The lower shell of a boat compass, used in salt and sun, joins the compass to its bracket; we need 30,000 a year. Measured from the body's axis and the seam under a 73 mm ring, it centres in the ring's rebate (radius 34.05 to 35.35 mm, 1.45 deep, crossed by a 3.15 mm wide key 71 degrees from starboard), holds a capsule by two 2.2 mm screws at radius 24, 22.5 and 202.5 degrees from starboard, into bosses ending 9 mm down, and carries two crossed trimming rods, 11.5 mm down (driven from aft) and 14 mm down (from starboard), on 2.2 mm necks (21.6 to 23.45 mm out at the driven ends, whose 3.2 mm heads reach 29.2 mm, and 17 to 24.8 mm out at the tails), under ribs of the capsule. An M4 hinge screw crosses 44.5 mm forward and 9 mm up, against a bracket ear with 36 radial teeth just to port of the centre plane; a flange of the ear, 4 to 7 mm forward of the screw and 7.25 mm below it, stops the compass 2 degrees past upside down; the bracket's foot lies 22 mm down, a 3.5 mm screwdriver must reach the rods, two 1.5 mm leads leave at the seam under the ring's key, the air inside must breathe, and a hand may lift the aft rim, 35 mm out, or push its side with 40 N.

Everything hangs on one lug, so that comes first. It is 8 mm thick, pocketed to a 4 mm web, with matching teeth and a hexagon for the lock nut. Its narrowest section, just forward of the ring, is 9 mm deep: 40 N × 78 mm gives about 31 MPa in plain bending. The notch and a sideways knock add to that, so root and throat have 2 mm radii, and the margin needs a test.

The shell is a PA6-GF30 moulding with a 2 mm wall, 20.8 mm deep, which clears the bracket's foot by 1.2 mm. The rods drop from above into open saddles, 2.4 mm wide with a lead-in, so the saddles need no slides. Two cheeks behind each driven-end saddle carry the screwdriver's thrust into the wall.

The capsule's screws sit in wells from below. Slides form the lug and the 4 mm screwdriver holes. A 2 mm hole in the floor drains spray and lets the inside breathe, and a notch in the centring lip passes the leads.

The model, in build123d:

```python
"""Housing. The origin lies on the body's axis, 25 mm below the seam, level with the underside of the bracket's foot.
The bow lies toward +y, starboard toward +x. The bezel is the 73 mm ring."""

from math import radians, sqrt, tan
from build123d import *

WALL = 2
DRAFT = 1
SEAM_Z = 25
BOTTOM_R, BELLY_R, BELLY_Z = 14, 22.3, 26.5
LIP_R, LIP_W, LIP_H, PLAY = 35.1, 0.8, 1.2, 0.25  # lip that centres the bezel; play between mouldings
WELL_R, WELL_ANGLE, WELL_Z, WELL_D = 24, 22.5, 16, 5  # two screw wells
DRAIN_Y, DRAIN_D = 9, 2  # drains spray and lets the air inside breathe
LEAD_D = 1.5
EXIT_ANGLE, EXIT_W, EXIT_H = 71, 3.4, 1.7  # notch where they leave, beside the lug
HINGE_Y = 44.5
HINGE_Z = 34
HINGE_D = 4.3
EYE_R = 7
TEETH, TOOTH_IN, TOOTH_OUT, TOOTH_H, TOOTH_FLANK, TOOTH_GAP = 36, 4.8, 6.8, 0.55, 25, 0.6  # radial teeth lock lug to ear
LUG_W, LUG_WEB, LUG_ROOT, LUG_KNEE, NUT_AF = 8, 4, (21, 6.5), (47.5, 18), 6.92  # the housing's lug; an ISO 10511 M4 nut is pressed into it
LUG_BLEND = 2  # radius at the lug's root, throat and neck
BEZEL_R = 26.5
BEZEL_ROUND = 10
CLEAR_D = 2.6
ROD_D, ROD_END, ROD_Z, ACCESS_D = 3.2, 29.2, 13.5, 4
ROD_DROP = 2.5
SADDLE_R, SADDLE_T, SADDLE_W, SADDLE_GAP, CHEEK_T, CHEEK_L = 21.6, 1.6, 6.8, 2.4, 1.2, 9
RODS = [(-90, ROD_Z), (0, ROD_Z - ROD_DROP)]  # where each slot faces, and its height
SADDLES = [Rot(0, 0, angle + side) * Pos(SADDLE_R + SADDLE_T / 2, 0, z) for angle, z in RODS for side in (0, 180)]
EXIT = Rot(0, 0, EXIT_ANGLE - 90)
HINGE = HINGE_Y, HINGE_Z
THROAT = BEZEL_R + BEZEL_ROUND, SEAM_Z + LUG_BLEND  # centre of the round in which the lug leaves the rim
UP = (Align.CENTER, Align.CENTER, Align.MIN)


def teeth(start):
    """A ring of radial teeth on z = 0, as wide as their gaps half way to the face that they lock."""
    inner, outer = (r * tan(radians(90 / TEETH)) + TOOTH_GAP / 2 * tan(radians(TOOTH_FLANK)) for r in (TOOTH_IN, TOOTH_OUT))
    with BuildPart() as crown:
        with BuildSketch(), PolarLocations(0, TEETH, start):
            Polygon((TOOTH_IN, -inner), (TOOTH_OUT, -outer), (TOOTH_OUT, outer), (TOOTH_IN, inner), align=None)
        extrude(amount=TOOTH_H, taper=TOOTH_FLANK)
    return crown.part


def lug():
    """Rises behind the bezel to the hinge. Its square corner lands on a flange of the ear, just past upside down."""
    front, top, ledge = HINGE_Y - EYE_R, HINGE_Z + EYE_R, SEAM_Z + 1
    with BuildPart() as post:
        with BuildSketch(Plane.YZ) as outline:
            Polygon(LUG_ROOT, LUG_KNEE, (LUG_KNEE[0], HINGE_Z), (HINGE_Y, top), (front, top), (front, ledge), (LUG_ROOT[0], ledge), align=None)
            fillet(outline.vertices().sort_by_distance(LUG_KNEE)[0], 6)
            fillet(outline.vertices().sort_by_distance((front, top))[0], 0.5)
            with Locations(HINGE):
                Circle(EYE_R)
            fillet(outline.vertices().sort_by_distance((LUG_KNEE[0], HINGE_Z - EYE_R))[0], LUG_BLEND)
        extrude(amount=LUG_W, taper=0.6 * DRAFT)
        with BuildSketch(Plane.YZ.offset(LUG_W)) as pocket:
            add(offset(outline.sketch_local, -WALL, mode=Mode.PRIVATE))
            with Locations((BOTTOM_R, BELLY_Z)):
                Circle(BELLY_R + LUG_BLEND - 0.5, mode=Mode.SUBTRACT)
            with Locations(THROAT):
                Circle(LUG_BLEND + WALL + 0.5, mode=Mode.SUBTRACT)
            with Locations((HINGE_Y, HINGE_Z - EYE_R + 1)):
                Rectangle(3 * EYE_R, 2 * EYE_R, align=(Align.CENTER, Align.MIN), mode=Mode.SUBTRACT)
            fillet(pocket.vertices().sort_by(Axis.Y)[0], 1)
        extrude(amount=LUG_WEB - LUG_W, taper=DRAFT, mode=Mode.SUBTRACT)
        with BuildSketch(Plane.YZ.offset(LUG_WEB)), Locations(HINGE):
            RegularPolygon(NUT_AF / 2, 6, major_radius=False)
        extrude(amount=LUG_W, mode=Mode.SUBTRACT)
        with Locations(Pos(0, *HINGE) * Rot(0, -90, 0)):
            Hole(HINGE_D / 2)
            add(teeth(180 / TEETH))
    return post.part


def throat():
    """Clears the lug from the bezel's seat."""
    with BuildPart() as cut:
        with BuildSketch(Plane.YZ), Locations((THROAT[0] + LUG_BLEND, SEAM_Z)):
            RectangleRounded(THROAT[0], 2 * LUG_BLEND + 0.5, LUG_BLEND, align=(Align.MAX, Align.MIN))
        extrude(amount=LUG_W, taper=-0.6 * DRAFT)
    return cut.part


def belly(inset):
    """The housing's bowl, so far inside its outer face."""
    r = BELLY_R - inset
    rim, bottom = (BOTTOM_R + sqrt(r**2 - (BELLY_Z - SEAM_Z) ** 2), SEAM_Z), (BOTTOM_R, BELLY_Z - r)
    with BuildPart() as bowl:
        with BuildSketch(Plane.XZ):
            with BuildLine():
                RadiusArc(rim, bottom, r)
                Polyline(bottom, (0, bottom[1]), (0, SEAM_Z), rim)
            make_face()
        revolve()
    return bowl.part


def housing_room():
    with BuildPart() as room:
        add(belly(WALL))
        with BuildSketch(Plane.XY.offset(WELL_Z)):
            with PolarLocations(WELL_R, 2, WELL_ANGLE):
                Circle(WELL_D / 2 + 1.5)
        extrude(amount=-WELL_Z, taper=-DRAFT, mode=Mode.SUBTRACT)
        for saddle in SADDLES:
            with BuildSketch(Plane(saddle).offset(SADDLE_GAP / 2)):
                Rectangle(SADDLE_T - 0.05, SADDLE_W)
                if saddle in SADDLES[::2]:  # two cheeks carry the screwdriver's thrust into the wall
                    with Locations((CHEEK_L / 2, 0)), GridLocations(0, SADDLE_W - CHEEK_T, 1, 2):
                        Rectangle(CHEEK_L, CHEEK_T)
            extrude(amount=-12, taper=-DRAFT / 2, mode=Mode.SUBTRACT)
            with Locations(saddle):
                Cylinder(SADDLE_GAP / 2, 2 * SADDLE_T, rotation=(0, 90, 0))
                Box(2 * SADDLE_T, SADDLE_GAP, SADDLE_GAP, align=UP)
                with Locations((0, 0, SADDLE_GAP / 2)):  # lead-in
                    Box(2 * SADDLE_T, SADDLE_GAP, SADDLE_GAP, rotation=(45, 0, 0))
        with Locations(SADDLES[2] * Pos(SADDLE_T, 0)):  # lets the lower rod's head down to its hole
            Box(ROD_END - SADDLE_R - 1.5 * SADDLE_T + PLAY, ROD_D + 2 * PLAY, ROD_D, align=(Align.MIN, Align.CENTER, Align.MIN))
    return room.part


def access_holes(length=10):
    """The screwdriver holes, from just outside the saddles outward; the rods' heads lie in them."""
    return [Solid.make_cylinder(ACCESS_D / 2, length, Plane((0, 0, z), z_dir=Vector(1, 0).rotate(Axis.Z, angle)).offset(SADDLE_R + 1.5 * SADDLE_T)) for angle, z in RODS]


def lead_exit():
    with BuildPart() as notch:
        with BuildSketch(Plane.XZ.offset(-LIP_R)), Locations((0, SEAM_Z)):
            RectangleRounded(EXIT_W, 2 * EXIT_H, LEAD_D / 2)
            Rectangle(EXIT_W, 2 * LIP_H, align=(Align.CENTER, Align.MIN))
        extrude(amount=WALL, both=True)
    return EXIT * notch.part


head, root = lug().split(Plane.XY.offset(SEAM_Z), Keep.BOTH)
with BuildPart() as housing:
    add(belly(0))
    add(root)
    fillet(housing.edges(Select.NEW), LUG_BLEND)
    add(head - throat())
    add(housing_room(), mode=Mode.SUBTRACT)
    with BuildSketch(Plane.XY.offset(SEAM_Z)):
        Circle(LIP_R)
        Circle(LIP_R - LIP_W, mode=Mode.SUBTRACT)
    extrude(amount=LIP_H)
    with BuildSketch(Plane.XY.offset(WELL_Z - WALL)):
        with PolarLocations(WELL_R, 2, WELL_ANGLE):
            Circle(WELL_D / 2)
    extrude(amount=-WELL_Z, taper=-DRAFT, mode=Mode.SUBTRACT)
    with Locations((0, 0, WELL_Z)), PolarLocations(WELL_R, 2, WELL_ANGLE):
        Hole(CLEAR_D / 2, WALL)
    with Locations((0, DRAIN_Y, BELLY_Z - BELLY_R + WALL)):
        Hole(DRAIN_D / 2, WALL)
    add([lead_exit(), *access_holes()], mode=Mode.SUBTRACT)

result = housing.part
```
